Inside the wiring room of a robot's servo motor, two panel connectors need a firm place where a fitter can plug in the cables by hand. The mounting face is 0 in height, with two M4 threads 31.5 mm from the motor's axis, at 65 and 115 degrees. A resolver 52 mm across stands 1 mm proud on that axis. The cables arrive from the 90 degree side, 78 mm out, so the connectors must face that way. They snap into openings for bodies 18 x 9.6 mm and 6.9 x 9.9 mm, in a panel 1.5 mm thick, and reach 12 mm back toward the resolver, whose screws rise to 9 mm and must clear the leads. The room is 52 mm in radius, with a neck 40 mm wide that reaches 86 mm out on the cables' side, and its cover is 25 mm up. Eight hundred are wanted yearly.

The connectors' latches ask for a 1.5 mm panel, so the whole bracket is 1.5 mm stainless sheet: a foot on the mounting face and a tab bent up from it. One bend is all it takes. The laser cuts outline, holes and both openings in the flat, and the sheet needs no coating.

The tab stands 39 mm from the axis, beyond the two screws, so a key reaches them before the connectors go in. It rises 23 mm, 2 mm under the cover. The openings are centred 14 mm up, which lets the leads leave the connectors above the resolver's screws.

At 38 mm wide, the tab holds both openings side by side with about 5 mm between them and 4 mm at each edge. Each opening is 0.2 mm larger than its connector. The foot is cut back in an arc of 26.5 mm radius, so the resolver can be turned and taken out past it.

The part in CadQuery (millimetres):

```python
"""Connector bracket. Its foot stands clear of the resolver; its tab carries both connectors."""

import math
import cadquery as cq


def polar(r, angle, centre=(0, 0)):
    return (centre[0] + r * math.cos(math.radians(angle)), centre[1] + r * math.sin(math.radians(angle)))


RESOLVER_D = 52
RESOLVER_TO = 276
RESOLVER_PROUD = 1
HUB_PCD = 63
BRACKET_ANGLES = (65, 115)
BRACKET_T, BRACKET_FROM, TAB_Y, TAB_W, TAB_TO = 1.5, 22, 39, 38, 298
CONNECTOR_Z, POWER_X, POWER_SIZE, SIGNAL_X, SIGNAL_SIZE = 289, 6, (18, 9.6), -11.5, (6.9, 9.9)
PANEL_PLAY = 0.2
LEAD = 0.5
CLEAR = {4: 4.5, 5: 5.5, 8: 9, 14: 15}

REAR_HUB_TO = RESOLVER_TO - RESOLVER_PROUD

bend = TAB_Y - BRACKET_T
foot = (
    cq.Workplane("XY")
    .moveTo(0, BRACKET_FROM)
    .rect(TAB_W, bend - BRACKET_FROM, centered=(True, False))
    .extrude(BRACKET_T)
    .cut(cq.Workplane("XY").circle(RESOLVER_D / 2 + LEAD).extrude(BRACKET_T))
    .cut(
        cq.Workplane("XY")
        .pushPoints([polar(HUB_PCD / 2, angle) for angle in BRACKET_ANGLES])
        .circle(CLEAR[4] / 2)
        .extrude(BRACKET_T)
    )
)

centre, top = (bend, 2 * BRACKET_T), TAB_TO - REAR_HUB_TO
tab = (
    cq.Workplane("YZ")
    .moveTo(bend, 0)
    .threePointArc(polar(2 * BRACKET_T, -45, centre), (TAB_Y + BRACKET_T, 2 * BRACKET_T))
    .lineTo(TAB_Y + BRACKET_T, top)
    .lineTo(TAB_Y, top)
    .lineTo(TAB_Y, 2 * BRACKET_T)
    .threePointArc(polar(BRACKET_T, -45, centre), (bend, BRACKET_T))
    .close()
    .extrude(TAB_W / 2, both=True)
)

bracket = foot.union(tab)
for x, (wide, high) in ((POWER_X, POWER_SIZE), (SIGNAL_X, SIGNAL_SIZE)):
    bracket = bracket.cut(
        cq.Workplane("XY")
        .box(wide + PANEL_PLAY, 4 * BRACKET_T, high + PANEL_PLAY)
        .translate((x, TAB_Y, CONNECTOR_Z - REAR_HUB_TO))
    )

result = bracket
```
